Each rotor of a small folding drone has two blades that swing outward as it spins up. One screw holds each blade to the motor's bell and serves as its hinge.

- Bell: aluminium, 2 mm thick at this point, with an M1.6 thread right through.
- Blade hub: 2.8 mm bore. The surface for the screw's head is 3.6 mm above the bell, inside a 4.8 mm recess. The hub's top is at 4.7 mm.
- The blade must swing freely however hard the screw is tightened.
- At full throttle the blade pulls outward with about 25 N, centred some 1.8 mm above the bell.
- Customers change blades with a small cross-head screwdriver.
- The screw should not rust in ordinary household use.
- 800,000 a year, eight to a drone.

If the head clamped the hub, the blade would stick, so this is a shoulder screw. The 2.6 mm shoulder is 3.8 mm long and seats on the bell. That leaves the 3.6 mm hub 0.2 mm of play, and the same again across its 2.8 mm bore.

The blade's pull tries to tip the shoulder on its seat: 25 N x 1.8 mm / 1.3 mm is 35 N in the thread. Over the 1.27 mm² of M1.6 that is 27 MPa, little for steel. The thread is 2 mm long and uses the full thickness of the bell without passing through it.

Vibration and the swinging blade can work a bare thread loose, and a lost screw throws a blade. Glue would lock the thread in the bell only until the first change of blades, so it has a dry nylon patch instead. The patch starts 0.5 mm from the tip, so that the screw still enters by hand, and grips along the other 1.5 mm. It wears with use, so spare blades must come with new screws.

The head, 4.4 mm across and 1 mm high, drops into the hub's recess and takes a cross recess 0.9 mm deep. At 800,000 a year, turning would waste too much steel and time. Cold-heading steel is upset from wire instead, the thread is rolled, and nickel plating keeps off rust. The patch goes on last.

CAD program (CadQuery, mm):

```python
"""Blade screw. A shoulder screw: it seats on the bell at z = 0 and leaves the blade 0.2 of play.
A dry nylon patch, not drawn, locks the thread from z = -1.5 up."""

import cadquery as cq

SHOULDER_D, SHOULDER, BLADE_SCREW_HEAD, BLADE_THREAD = 2.6, 3.8, (4.4, 1), (1.6, 2)
BLADE_RECESS = (2, 0.5, 0.9)  # span, width, depth


def cross(span, width, depth):
    """A cross recess, from z = 0 down."""
    return (
        cq.Workplane("XY").rect(span, width).extrude(-depth)
        .union(cq.Workplane("XY").rect(width, span).extrude(-depth))
    )


def blade_screw_profile(shank):
    (d, height), length = BLADE_SCREW_HEAD, BLADE_THREAD[1]
    return [(0, -length), (shank / 2 - 0.15, -length), (shank / 2, 0.15 - length), (shank / 2, 0), (SHOULDER_D / 2, 0), (SHOULDER_D / 2, SHOULDER),
            (d / 2, SHOULDER), (d / 2, SHOULDER + height - 0.3), (d / 2 - 0.3, SHOULDER + height), (0, SHOULDER + height)]


top = SHOULDER + BLADE_SCREW_HEAD[1]
screw = (
    cq.Workplane("XZ")
    .polyline(blade_screw_profile(BLADE_THREAD[0])).close()
    .revolve(360, (0, 0, 0), (0, 1, 0))
    .cut(cross(*BLADE_RECESS).translate((0, 0, top)))
)

result = screw
```
